This arm sits on the hand-turned shaft of a 10 kV switch. A spring pushes on its crank pin, and past dead centre the arm closes the switch by pushing a latch on a loose gear beside it.

Angles run clockwise from the crank pin, seen from the front.

- Shaft 27.9 mm, turned by hand with up to 105 N·m (estimated).
- Crank pin 12 mm, at 40 mm radius, without play. The spring's eye, 13 mm thick, pushes it with up to 158 N/mm x 29.1 mm = 4.6 kN, always partly toward the shaft.
- The latch is 12 mm thick. Its nose rides on the arm at 43.5 mm radius, from 190° to 130°, where the arm must catch it and push with up to 89 N·m.
- Released, the nose lifts over 5 mm and runs on from 130° to 100°.
- Axial room between spring eye and gear: 16 mm.
- Needed: 300 a year.

One plate has to be crank and cam. Its edge has two round lands about the shaft: a low one at 43.5 mm radius, and a high one at 45.5 mm. The step between them, at 130°, is the tooth that pushes the latch.

The tooth carries 89 N·m / 44.5 mm = 2.0 kN on 2 x 12 mm, about 83 MPa. It is only 2 mm high, so the latch clears it easily when it lifts. The low land spans 70° and the high one 40°, each 10° more than the nose travels, so the nose never drops off an end.

The arm is 15 mm thick, with 0.5 mm free on each side. The pin's seat then bears 4.6 kN / (12 x 15) = 26 MPa on average. As the spring pushes 14.5 mm to one side of the arm's middle, the seat's edge sees some 175 MPa, which S355 stands.

S355 plate is laser-cut and welds well to the shaft. Both bores are machined in one set-up, so that pin and shaft stay parallel. Zinc plating follows the welding.

CAD program (build123d, mm):

```python
"""Tee crank arm."""

import math
from functools import cache
from build123d import *

BULKHEAD_Y = 130
SWITCH_STEP = 60
PINION_TEETH = 24
WHEEL_TEETH = 48
GEAR_W = 16
MECHANISM_Y = 40
MECHANISM_T = 6
BACK_PLATE_T = 6
END_PLAY = 0.5
WHEEL_SEAT = 28
CRANK_R = 40
CRANK_OPEN = 35
THROW = 90
CRANK_PIN_D = 12
CRANK_ENDS = (22, 10)
EYE_T = 13
TOOTH_RS = (43.5, 45.5)
TOOTH_CLOSED = 105
CUT = Mode.SUBTRACT
CENTRE = [(0, 0)]
WAY = {"X": Vector(1, 0, 0), "Y": Vector(0, 1, 0), "Z": Vector(0, 0, 1)}


def polar(radius, angle):
    return radius * math.cos(math.radians(angle)), radius * math.sin(math.radians(angle))


def shifted(*places):
    return tuple(map(sum, zip(*places)))


def across(axis, at):
    return {"X": Plane.YZ.offset(at), "Y": Plane.XZ.offset(-at), "Z": Plane.XY.offset(at)}[axis]


def pad(sketch, axis, start, end, mode=Mode.ADD):
    """Extrudes a sketch along an axis."""
    extrude(across(axis, min(start, end)) * sketch, amount=abs(end - start), dir=WAY[axis], mode=mode)


def circles(d, places=CENTRE):
    with BuildSketch() as sketch:
        with Locations(*places):
            Circle(d / 2)
    return sketch.sketch


def outline(corners):
    """A polygon; a third number rounds that corner."""
    if sum(a[0] * b[1] - a[1] * b[0] for a, b in zip(corners, corners[1:] + corners[:1])) < 0:
        corners = corners[::-1]
    with BuildSketch() as sketch:
        Polygon(*(c[:2] for c in corners), align=None)
        for u, v, r in (c for c in corners if len(c) == 3):
            fillet(sketch.vertices().sort_by_distance((u, v, 0))[0], r)
    return sketch.sketch


def lever_outline(hub, tip, reach):
    """Two round ends, the first about the origin, and the tangents between them."""
    with BuildSketch() as shape:
        angle, flank = math.degrees(math.atan2(*reach[::-1])), math.degrees(math.acos((hub - tip) / math.hypot(*reach)))
        add(outline([shifted(centre, polar(r, angle + side * flank)) for centre, r, side in (((0, 0), hub, -1), (reach, tip, -1), (reach, tip, 1), ((0, 0), hub, 1))]))
        add([circles(2 * hub), circles(2 * tip, [reach])])
    return shape.sketch


def holes(d, axis, start, end, places=CENTRE):
    pad(circles(d, places), axis, start, end, CUT)


CRANK_CLOSED = 360 - CRANK_OPEN - THROW
MECHANISM_FOOT = BULKHEAD_Y - BACK_PLATE_T
SHOULDER_YS = (MECHANISM_Y + MECHANISM_T + END_PLAY, MECHANISM_FOOT - END_PLAY)
SPRING_Y = sum(SHOULDER_YS) / 2
GEAR_YS = (SHOULDER_YS[1] - SPRING_Y - GEAR_W, SHOULDER_YS[1] - SPRING_Y)  # from the spring's plane
ARM_YS = (EYE_T / 2 + END_PLAY, GEAR_YS[0] - END_PLAY)
GEAR_RATIO = WHEEL_TEETH / PINION_TEETH
WHEEL_STEP = SWITCH_STEP / GEAR_RATIO
FREE_RUN = THROW - WHEEL_STEP


@cache
def make_crank_arm():
    with BuildPart() as arm:
        pad(lever_outline(*CRANK_ENDS, (CRANK_R, 0)), "Y", *ARM_YS)
        holes(WHEEL_SEAT, "Y", *ARM_YS)
        holes(CRANK_PIN_D, "Y", *ARM_YS, [(CRANK_R, 0)])
    return arm.part


TOOTH_ANGLE = TOOTH_CLOSED - CRANK_CLOSED

with BuildPart() as arm:  # the latch rides on the low land before the tooth, and after a trip on the high one
    add(make_crank_arm())
    for r, sweep in zip(TOOTH_RS, (-FREE_RUN - 10, WHEEL_STEP + 10)):
        pad(circles(2 * r) & outline([(0, 0), polar(2 * r, TOOTH_ANGLE), polar(2 * r, TOOTH_ANGLE + sweep)]), "Y", *ARM_YS)
    holes(WHEEL_SEAT, "Y", *ARM_YS)

result = arm.part
```
